- The middle body of a small steering servo, clamped between two covers. It carries motor, position sensor, gear pins and the lower output bearing.
- Heights are from the servo's underside, distances from the output axis toward the motor.
- Covers meet it at 1.8 and 16.7; outline 35.5 × 15 mm, centred at 6.1. Four 1.6 mm screws pass through on 31.8 × 11.3 mm.
- Motor at 15.0: can 12 × 12 mm, front at 14.2, boss 4 × 1 mm, pinion 2.34 mm across up to 17.1.
- Pins: 1.10 mm at 8.45, foot at 14.3; 0.95 mm at 15.0, foot at 18.0.
- First gear, 11.56 mm across, at 8.45, from 16.1 to 16.9. A hollow second gear, 10.7 mm across from 17.1, turns over the motor axis and rests at 20.1; its hollow is 5.2 mm across up to 17.6 and 3.8 mm from 18.5.
- Sensor at 0: 10 mm across, from 10.4 to 14.4, with a 6 mm key and a 2 mm shaft going up. A 1.6 × 4 mm screw from below, 6.6 mm from the axis on the side away from the motor, clamps it with a 5 mm flange.
- Bearing bore 4 × 2 mm from 18.9, loaded sideways with 80 N.
- Wiring board under motor and sensor: 20.4 × 10.4 mm, from 1.6 to 2.2, reaching from 16.9 to 3.5 mm beyond the output axis.
- Lead grommet in the output end wall, neck 5.0 × 2.8 mm, centred at 3.1, with an inner flange 6.0 × 3.6 × 0.8 mm.
- 200,000 a year; dry, greased.

Motor and sensor come from below and gears from above, so the part is a box with a 1.5 mm deck across it. Moulded ABS gives all the seats in one piece, cored from both sides.

A tower on the deck covers the motor pinion and holds the short pin. It is cut open on one side, where the first gear meets the pinion. That gear comes down 0.6 mm off its axis and slides under the tower before its pin is pressed in.

The bearing sits on a hollow spigot through which the sensor's shaft passes. 80 N acting 1 mm above its foot bends the 3.98 mm journal with about 15 MPa. Three ribs, 1.3 mm wide, brace the foot.

Pin sockets are 0.012 mm under the pins, with three crush ribs that still grip if a hole comes out large. Eight ribs centre the motor's boss. The long screw holes are formed by two core pins meeting halfway, so each can have draft.

The model, in build123d:

```python
"""Middle case.

Heights are as in the brief. x = 0 is the middle of the case: the output axis stands at x = 6.1, and the motor lies toward -x.
"""

import math
from build123d import *

CASE_L = 35.5
CASE_W = 15.0
CORNER_R = 1.0
DRAFT = 0.5
SLOPE = math.tan(math.radians(DRAFT))
WALL, SIDE_WALL, END_WALL = 1.0, 1.5, 1.5  # the thin wall stands beside motor and board
RIB, DEEP_RIB = 0.9, 1.3
ROOT_R = 0.3  # in inside corners
SEAM_BREAK = 0.1
LEAD_IN, SMALL_LEAD_IN = 0.3, 0.2
PLAY = 0.06  # a side, at lips and pockets
SMALL_GAP, END_FLOAT, RUNNING_GAP = 0.1, 0.15, 0.25  # between fixed pieces, along the shafts, between pieces that pass
CRUSH, CRUSH_ROOM = 0.1, 0.04  # on the diameter: the interference at crush ribs, and the room between them
CRUSH_R, PIN_RIBS, BEARING_RIBS = 0.3, 3, 8
BASE_Z, SEAM_Z = 1.8, 16.7
BASE_INSET = (SEAM_Z - BASE_Z) * SLOPE  # the middle case narrows toward the bottom cover
UPPER_ROOM = (CASE_L - 2 * END_WALL, CASE_W - 2 * SIDE_WALL)
LOWER_ROOM = (CASE_L - 2 * (END_WALL + BASE_INSET), CASE_W - 2 * (WALL + BASE_INSET))
SCREW_TIP_ROOM = 0.6
SCREW_X, SCREW_Y = 31.8, 11.3
SCREW_CLEAR_D, SCREW_PILOT_D, POST_D, POST_R = 1.75, 1.25, 3.8, 1.3
SCREW_WAIST_Z = (BASE_Z + SEAM_Z) / 2  # two core pins meet here
WHEEL_1 = (0.2, 57, -0.95, 11.56, 10.64)
WHEEL_2 = (0.2, 53, -1.0, 10.7, 9.78)
OUTPUT_X = 6.1
OUTPUT_CENTRES, MOTOR_CENTRES = 8.45, 6.55
PIN_X = OUTPUT_X - OUTPUT_CENTRES
MOTOR_X = PIN_X - MOTOR_CENTRES
GEAR_1_BORE, GEAR_2_BORE, GEAR_3_BORE, BORE_PLAY = 1.15, 1.0, 1.5, 0.05  # the gears' bores, and their play on the pins
GEAR_1_FACE = 0.8
GEAR_2_FACE = 1.6
FACE_GAP = 0.2
DECK_TOP_Z = 15.9  # the deck is sunk inside its rim
GEAR_1_Z = DECK_TOP_Z + FACE_GAP
GEAR_2_Z = GEAR_1_Z + GEAR_1_FACE + FACE_GAP
GEAR_3_Z = GEAR_2_Z + GEAR_2_FACE + FACE_GAP
GATE_TRACK_D, GATE_TRACK_H = 6.0, 0.4  # a groove in the deck, in which the stub of gear 1's pin gate runs free
LONG_PIN_D, LONG_FOOT_D, SHORT_PIN_D = (bore - BORE_PLAY for bore in (GEAR_3_BORE, GEAR_1_BORE, GEAR_2_BORE))
LONG_PIN_Z = 14.3
SHORT_PIN_Z = 18.0
PIN_CHAMFER = 0.1
PIN_PRESS = 0.012
SHORT_BOSS_D = 3.0
THRUST_D = 2.6
OUTPUT_Z = GEAR_3_Z
LOWER_BEARING = (4.0, 7.0, 2.0)  # MR74
RING_PLAY = 0.02
DECK_T, DECK_LIP_H, DECK_RIB_H = 1.5, 0.8, 2.4
DECK_Z = DECK_TOP_Z - DECK_T
LIP_GAP_X, LIP_GAP_L = -4.8, 13.0
TOWER_D, TOWER_NECK_D, TOWER_FLAT = 4.7, 3.3, 0.6
TOWER_SHOULDER_Z, TOWER_NECK_Z, TOWER_TOP_Z = 17.5, 18.4, 20.1
CHAMBER_D, CHAMBER_TOP_Z = 2.9, 17.3
SPIGOT_FOOT_D, SPIGOT_BORE = 4.9, 2.35
GEAR_1_SLIDE = 0.6  # gear 1 slides under the tower before its pin goes in
SOCKET_BLOCK_W, SOCKET_BLOCK_Z, SOCKET_CORNER = 3.6, 13.4, 0.45
MOTOR_D = 12.0
MOTOR_Z = 14.2
SHAFT_PLAY = 0.02
MOTOR_BOSS_D = 4.0
MOTOR_BOSS_H = 1.0
CRADLE_BACK, CRADLE_FRONT, CRADLE_Z = 3.0, 4.6, 4.5
POT_D, POT_H, POT_SEAT_H = 10.0, 4.0, 3.0
POT_Z = DECK_Z - POT_H
POT_KEY_W = 6.0
POT_KEY_R = 6.3
POT_KEY_H = 2.5
POT_SCREW_X = OUTPUT_X + 6.6
POT_SCREW_L = 4.0
POT_BOSS_Z = POT_Z + END_FLOAT  # short, so that the screw's flange clamps the potentiometer
LEAD_Z = 3.1
NECK_W, NECK_H = 4.8, 2 * (LEAD_Z - BASE_Z)
INNER_FLANGE_W, INNER_FLANGE_H, INNER_FLANGE_T = 6.0, 3.6, 0.8
GROMMET_X = CASE_L / 2 - BASE_INSET
ABOVE = (Align.CENTER, Align.CENTER, Align.MIN)


def level(z):
    return Plane.XY.offset(z)


def drafted_prism(outline, z0, z1, mode=Mode.ADD, angle=DRAFT):
    """Extrudes an outline from z0 to z1, with draft: it narrows toward z1."""
    for face in outline.faces():
        with BuildPart() as prism:
            extrude(level(min(z0, z1)) * face, abs(z1 - z0), dir=(0, 0, 1))
            sides = [f for f in prism.faces() if abs(f.normal_at().Z) < 0.5]
            draft(sides, level(z0), angle if z1 > z0 else -angle)
        add(prism.part, mode=mode)


def drafted_round(d, x, z0, z1, mode=Mode.ADD, angle=DRAFT):
    """A boss or bore on the centre plane, d across at z0, that narrows toward z1."""
    height = abs(z1 - z0)
    with Locations(Location((x, 0, z0), (0 if z1 > z0 else 180, 0, 0))):
        Cone(d / 2, d / 2 - height * math.tan(math.radians(angle)), height, align=ABOVE, mode=mode)


def lead_in(d, x, z, way, size=LEAD_IN):
    """Chamfers the mouth of a bore that runs from z upward (way 1) or downward (way -1)."""
    with Locations(Location((x, 0, z), (0 if way > 0 else 180, 0, 0))):
        Cone(d / 2 + size, d / 2 - size, 2 * size, align=ABOVE, mode=Mode.SUBTRACT)


def screw_places():
    return GridLocations(SCREW_X, SCREW_Y, 2, 2)


def case_outline(inset=0.0):
    with BuildSketch() as outline:
        RectangleRounded(CASE_L - 2 * inset, CASE_W - 2 * inset, CORNER_R - inset)
    return outline.sketch


def room_outline(length, width, inset=0.0):
    """A room of the case with a screw post filling each corner, drawn in all round by inset."""
    with BuildSketch() as outline:
        Rectangle(length - 2 * inset, width - 2 * inset)
        with GridLocations(SCREW_X + POST_D, SCREW_Y + POST_D, 2, 2):
            RectangleRounded(2 * (POST_D + inset), 2 * (POST_D + inset), POST_R + inset, mode=Mode.SUBTRACT)
        fillet([v for v in outline.vertices() if max(abs(v.X) - length / 2, abs(v.Y) - width / 2) > -inset - 0.001], ROOT_R)
    return outline.sketch


def ribbed_bore(d, ribs, room=CRUSH_ROOM):
    """The section of a moulded seat that grips a steel part, d across, by crush ribs; a negative room is a light press between them."""
    with BuildSketch() as section:
        Circle((d + room) / 2)
        with PolarLocations((d - CRUSH) / 2 + CRUSH_R, ribs):
            Circle(CRUSH_R, mode=Mode.SUBTRACT)
    return section.sketch


def tip_radius(row):
    return row[3] / 2


bore, _, width = LOWER_BEARING
journal_d = bore - RING_PLAY
pocket_r = MOTOR_D / 2 + PLAY + (MOTOR_Z - CRADLE_Z) * SLOPE
inner_w = CASE_W - 2 * (SIDE_WALL + BASE_INSET)
pockets = room_outline(*LOWER_ROOM, SMALL_GAP)
lip_outside, lip_inside = room_outline(*UPPER_ROOM, PLAY), room_outline(*UPPER_ROOM, PLAY + RIB)
gear_1_r, gear_2_r = tip_radius(WHEEL_1) + RUNNING_GAP, tip_radius(WHEEL_2) + RUNNING_GAP
with BuildPart() as tower:  # covers the motor pinion, is open toward gear 1 and carries the short pin
    with BuildSketch(Plane.XZ):
        Polygon((0, DECK_TOP_Z), (TOWER_D / 2 + (TOWER_SHOULDER_Z - DECK_TOP_Z) * SLOPE, DECK_TOP_Z), (TOWER_D / 2, TOWER_SHOULDER_Z),
                (TOWER_NECK_D / 2, TOWER_NECK_Z), (0, TOWER_NECK_Z), align=None)
    revolve(axis=Axis.Z)
    drafted_round(TOWER_NECK_D, 0, TOWER_NECK_Z, TOWER_TOP_Z - FACE_GAP)
    split(bisect_by=Plane.YZ.offset(TOWER_FLAT), keep=Keep.BOTTOM)
    drafted_round(THRUST_D, 0, CHAMBER_TOP_Z, TOWER_TOP_Z)
with BuildPart() as spigot:  # the lower bearing slides on it down to the foot, which is flat toward gear 1
    with Locations((0, 0, OUTPUT_Z)):
        Cylinder(journal_d / 2, width, align=ABOVE)
    chamfer(spigot.edges().group_by(Axis.Z)[-1], SMALL_LEAD_IN)
    drafted_round(SPIGOT_FOOT_D, 0, DECK_TOP_Z, OUTPUT_Z)
    split(bisect_by=Plane((-bore / 2 - SHAFT_PLAY, 0, OUTPUT_Z), z_dir=(1, 0, -SLOPE)))
with BuildPart() as corner:  # fills the motor pocket's corner under the long pin's socket
    with BuildSketch(Plane.XZ):
        with Locations((MOTOR_D / 2 + PLAY - SOCKET_CORNER, MOTOR_Z)):
            Polygon((0, 0), (2 * SOCKET_CORNER, -2 * SOCKET_CORNER), (2 * SOCKET_CORNER, 0), align=None)
    revolve(axis=Axis.Z)
    Box(MOTOR_D, SOCKET_BLOCK_W, SEAM_Z, align=(Align.MIN, Align.CENTER, Align.MIN), mode=Mode.INTERSECT)
with BuildPart() as case:
    drafted_prism(case_outline(), SEAM_Z, BASE_Z)
    chamfer(case.edges().group_by(Axis.Z)[-1] + case.edges().group_by(Axis.Z)[0], SEAM_BREAK)
    # Room for the board and the wires
    drafted_prism(room_outline(*LOWER_ROOM), BASE_Z, CRADLE_Z, Mode.SUBTRACT)
    # Main pocket
    with BuildSketch(mode=Mode.PRIVATE) as main_pocket:
        add(pockets)
        Rectangle(CASE_L, inner_w, mode=Mode.INTERSECT)
        with Locations((MOTOR_X + CRADLE_FRONT, 0)):
            Rectangle(CASE_L, CASE_W, align=(Align.MAX, Align.CENTER), mode=Mode.SUBTRACT)
        with Locations((MOTOR_X, 0)):
            Circle(pocket_r + WALL, mode=Mode.SUBTRACT)
    drafted_prism(main_pocket.sketch, CRADLE_Z, DECK_Z, Mode.SUBTRACT)
    # Motor pocket: a cradle and one rib guide the can
    with BuildSketch(mode=Mode.PRIVATE) as motor_pocket:
        add(pockets)
        with Locations((MOTOR_X - CRADLE_BACK, 0)):
            Rectangle(CASE_L, CASE_W, align=(Align.MIN, Align.CENTER), mode=Mode.SUBTRACT)
        Rectangle(CASE_L, DEEP_RIB, mode=Mode.SUBTRACT)
        with Locations((MOTOR_X, 0)):
            Circle(pocket_r)
    drafted_prism(motor_pocket.sketch, CRADLE_Z, MOTOR_Z, Mode.SUBTRACT)
    # A block from the cradle to the potentiometer's seat closes the long pin's socket under the deck
    with Locations((PIN_X, 0, SOCKET_BLOCK_Z)):
        Box(OUTPUT_X - PIN_X, SOCKET_BLOCK_W, DECK_Z - SOCKET_BLOCK_Z, align=(Align.MIN, Align.CENTER, Align.MIN))
    with Locations((MOTOR_X, 0, 0)):
        add(corner.part)
    # Keyed seat of the potentiometer, and the boss of its screw
    with BuildSketch(level(DECK_Z)):
        with Locations((OUTPUT_X, 0)):
            Circle(POT_D / 2 + 2 * PLAY + WALL)
            Rectangle(POT_KEY_W + WALL, inner_w + WALL)
    extrude(amount=-POT_SEAT_H)
    drafted_round(POST_D, POT_SCREW_X, DECK_Z, POT_BOSS_Z)
    drafted_round(POT_D + 2 * PLAY + 2 * POT_H * SLOPE, OUTPUT_X, POT_Z, DECK_Z, Mode.SUBTRACT)
    with Locations((OUTPUT_X, 0, POT_Z)):
        Box(POT_KEY_R, POT_KEY_W + 2 * PLAY, POT_KEY_H + SMALL_GAP, align=(Align.MAX, Align.CENTER, Align.MIN), mode=Mode.SUBTRACT)
    with Locations((POT_SCREW_X, 0, POT_Z)):
        Cylinder(SCREW_PILOT_D / 2, POT_SCREW_L + SCREW_TIP_ROOM, align=ABOVE, mode=Mode.SUBTRACT)
    lead_in(SCREW_PILOT_D, POT_SCREW_X, POT_BOSS_Z, 1, SMALL_LEAD_IN)
    # The cover's locating lip, open beside gears 1 and 2, and the sunk deck inside it
    with BuildSketch(level(SEAM_Z)):
        add(lip_outside)
        with Locations((LIP_GAP_X, 0)):
            Rectangle(LIP_GAP_L, CASE_W, mode=Mode.SUBTRACT)
    extrude(amount=DECK_LIP_H)
    lip_edge = level(SEAM_Z + DECK_LIP_H) * lip_outside.wire()
    chamfer([e for e in case.edges().group_by(Axis.Z)[-1] if lip_edge.distance_to(e @ 0.5) < 0.001], SMALL_LEAD_IN)
    with BuildSketch(level(DECK_TOP_Z)):
        add(lip_inside)
        with Locations((PIN_X + GEAR_1_SLIDE / 2, 0)):
            SlotCenterToCenter(GEAR_1_SLIDE, 2 * gear_1_r)
        with Locations((MOTOR_X, 0)):
            Circle(gear_2_r)
    extrude(amount=DECK_RIB_H, mode=Mode.SUBTRACT)
    # Three ribs brace the spigot against the last mesh and the horn
    with BuildSketch(level(DECK_TOP_Z)):
        with Locations((OUTPUT_X, 0)):
            Rectangle(DEEP_RIB, inner_w - WALL)
            Rectangle(CASE_L / 2 - OUTPUT_X - END_WALL - RIB / 2, DEEP_RIB, align=(Align.MIN, Align.CENTER))
    extrude(amount=DECK_RIB_H)
    with Locations((MOTOR_X, 0, 0)):
        add(tower.part)
    with Locations((OUTPUT_X, 0, 0)):
        add(spigot.part)
    # Gear 1's thrust boss, in the groove that clears its gate
    drafted_round(GATE_TRACK_D, PIN_X, DECK_TOP_Z, DECK_TOP_Z - GATE_TRACK_H, Mode.SUBTRACT)
    drafted_round(SHORT_BOSS_D, PIN_X, DECK_TOP_Z - GATE_TRACK_H, GEAR_1_Z)
    # The pinion's chamber, and the seat that centres the motor by its boss
    drafted_round(CHAMBER_D, MOTOR_X, MOTOR_Z, CHAMBER_TOP_Z, Mode.SUBTRACT)
    extrude(Pos(MOTOR_X, 0, MOTOR_Z) * ribbed_bore(MOTOR_BOSS_D, BEARING_RIBS), MOTOR_BOSS_H + SMALL_GAP, mode=Mode.SUBTRACT)
    lead_in(MOTOR_BOSS_D - CRUSH, MOTOR_X, MOTOR_Z, 1)
    drafted_round(SPIGOT_BORE, OUTPUT_X, DECK_Z, OUTPUT_Z + width, Mode.SUBTRACT)
    lead_in(SPIGOT_BORE, OUTPUT_X, DECK_Z, 1)
    # Pin sockets: a light press all round bears the tooth forces, and ribs still grip if the hole comes out large
    for x, d, floor, mouth in ((PIN_X, LONG_FOOT_D, LONG_PIN_Z, GEAR_1_Z), (MOTOR_X, SHORT_PIN_D, SHORT_PIN_Z, TOWER_TOP_Z)):
        with BuildPart(mode=Mode.PRIVATE) as socket:
            extrude(ribbed_bore(d, PIN_RIBS, -PIN_PRESS), mouth - floor)
            Cone(d / 2 - PIN_CHAMFER, d / 2 - PIN_CHAMFER + mouth - floor, mouth - floor, align=ABOVE, mode=Mode.INTERSECT)
        with Locations((x, 0, floor)):
            add(socket.part, mode=Mode.SUBTRACT)
        lead_in(d - CRUSH, x, mouth, -1, SMALL_LEAD_IN)
    # Screw holes and the grommet's notch
    with screw_places():
        drafted_round(SCREW_CLEAR_D + (SEAM_Z - BASE_Z) * SLOPE, 0, BASE_Z, SCREW_WAIST_Z, Mode.SUBTRACT)
        drafted_round(SCREW_CLEAR_D + (SEAM_Z - BASE_Z) * SLOPE, 0, SEAM_Z, SCREW_WAIST_Z, Mode.SUBTRACT)
    with Locations((GROMMET_X, 0, LEAD_Z)):
        Box(4 * WALL, NECK_W, NECK_H, mode=Mode.SUBTRACT)
    with Locations((GROMMET_X - END_WALL, 0, BASE_Z)):
        Box(INNER_FLANGE_T + SMALL_GAP, INNER_FLANGE_W + 2 * SMALL_GAP, LEAD_Z + INNER_FLANGE_H / 2 + SMALL_GAP - BASE_Z,
            align=(Align.MAX, Align.CENTER, Align.MIN), mode=Mode.SUBTRACT)

result = case.part
```
